Under a rail housing, two long springs drive a carriage at about 3 m/s. Each spring needs a cover from below that keeps fingers and cables out. x is from the housing's centre, z from the rails' seats.

- Spring: 50 mm in diameter, centred at x 139, z −45, along the full length.
- Housing end plates: 12 mm thick, 639 mm apart over their outer faces, lower edges at z −78. Each has an M6 thread at x 156, 6 mm in from its outer face.
- The housing's side wall is at x 170. A bush flange stands 2 mm in from it.
- A plate on the carriage runs past with its outer face at x 108.
- The cover also holds a cable chain's bracket from below, at mid-length, centred at x 132, two M4 screws 21 mm apart.
- A hand may press with 100 N and must not push it into the spring.
- Left and right should be the same. 40 a year.

The cover hangs from its two ends only, 627 mm apart, so stiffness matters more than strength. A flat 2 mm strip would sag about 66 mm under 100 N and reach the spring. With one long edge folded up 18 mm, it bends about 1 mm when pressed at the fold. Further out it also twists, and gives about 2 mm under the spring's middle and 4 mm at the free edge. The spring is 8 mm above it at its lowest, and higher toward the free edge, so it stays clear.

The upright edge stands on the carriage's side, at x 112. It leaves 4 mm to the passing plate and about 5 mm to the spring, and covers the spring's lower corner on that side. The floor ends at x 167.5, just clear of the bush flange.

At both ends the corner and fold are notched 15 mm long, so the floor lies flat under the end plates. All holes are symmetrical about mid-length, so one part turned round serves both sides.

It is S235 sheet, laser cut and folded. One of the two 4.5 mm holes for the cable chain lies close to the bend, so both are drilled after folding to stay round.

The part in FreeCAD (millimetres):

```python
"""Spring guard. Shuts a spring in from below, and carries the fixed end of an energy chain. y = 0 is its middle."""

import math
import FreeCAD as App
import Part
from FreeCAD import Vector

HALF = 235
SKIN, PANEL = 3, 2
TUBE = 40
FRAME_X = HALF - SKIN - TUBE / 2
INNER = FRAME_X - TUBE / 2
SHIM = 2  # what is bolted between the frame's sides has this gap a side; shims or slots then take up the coats and what the welded frame is off
FITTED = INNER - SHIM
BUSH_FLANGE = 2
GUIDE_T = 12
SIDE_T = 8
END_T = 12
END_LOW = -78
BED_HALF = FITTED - GUIDE_T - SIDE_T
CARRIAGE_L = 174
SLED_L = 90
BUFFER_L = 20
DAMPER_L = 35
BUMP_T = 8
STROKE, STROKE_END, SLED_GAP, PARK = 280, 20, 8, 150  # the carriage stands parked, this far above its dampers
COCK, CARRIAGE_Y = STROKE - PARK, STROKE_END + PARK
SLED_Y = CARRIAGE_Y + CARRIAGE_L + SLED_GAP
BED_FROM, BED_TO = STROKE_END - BUMP_T - DAMPER_L - END_T, SLED_Y + COCK + SLED_L + BUFFER_L + END_T
BED_MID = (BED_FROM + BED_TO) / 2
GUARD_IN, GUARD_TOP, GUARD_SCREW_X = 112, -62, 156
CHAIN_X = 132
CHAIN_SCREWS = 21
SIDES = (-1, 1)


def folded(a, b, c, y, t):
    """The section at y of a sheet that runs down from a to b and then along x to c, with an inside radius of one thickness."""
    (x, top), (_, bottom), (end, _) = a, b, c
    mid_x, mid_z = x + 2 * t, bottom + 2 * t  # the middle of the bend
    outer, inner = 2 * t * math.sqrt(0.5), t * math.sqrt(0.5)
    p = [Vector(px, y, pz) for px, pz in (
        (x, top), (x, mid_z), (mid_x, bottom), (end, bottom),
        (end, bottom + t), (mid_x, bottom + t), (x + t, mid_z), (x + t, top),
    )]
    edges = [
        Part.LineSegment(p[0], p[1]).toShape(),
        Part.Arc(p[1], Vector(mid_x - outer, y, mid_z - outer), p[2]).toShape(),
        Part.LineSegment(p[2], p[3]).toShape(),
        Part.LineSegment(p[3], p[4]).toShape(),
        Part.LineSegment(p[4], p[5]).toShape(),
        Part.Arc(p[5], Vector(mid_x - inner, y, mid_z - inner), p[6]).toShape(),
        Part.LineSegment(p[6], p[7]).toShape(),
        Part.LineSegment(p[7], p[0]).toShape(),
    ]
    return Part.Face(Part.Wire(edges))


def block(x, y, z):
    return Part.makeBox(abs(x[1] - x[0]), abs(y[1] - y[0]), abs(z[1] - z[0]), Vector(min(x), min(y), min(z)))


def holes(d, points):
    """Holes at points (x, y), right through."""
    return [Part.makeCylinder(d / 2, 2000, Vector(x, y, -1000)) for x, y in points]


GUARD_SCREW_Y = (BED_FROM + END_T / 2, BED_TO - END_T / 2)

half, low = (BED_TO - BED_FROM) / 2, END_LOW - PANEL
section = folded((GUARD_IN, GUARD_TOP), (GUARD_IN, low), (BED_HALF - BUSH_FLANGE - 0.5, low), -half, PANEL)
guard = section.extrude(Vector(0, 2 * half, 0))
for s in SIDES:
    guard = guard.cut(block((GUARD_IN, GUARD_IN + 3 * PANEL), (s * (half - END_T - 3), s * half), (low, GUARD_TOP)))
guard = guard.cut(holes(6.6, [(GUARD_SCREW_X, y - BED_MID) for y in GUARD_SCREW_Y]))
guard = guard.cut(holes(4.5, [(CHAIN_X + s * CHAIN_SCREWS / 2, 0) for s in SIDES]))

result = guard.removeSplitter()
Part.show(result)
```
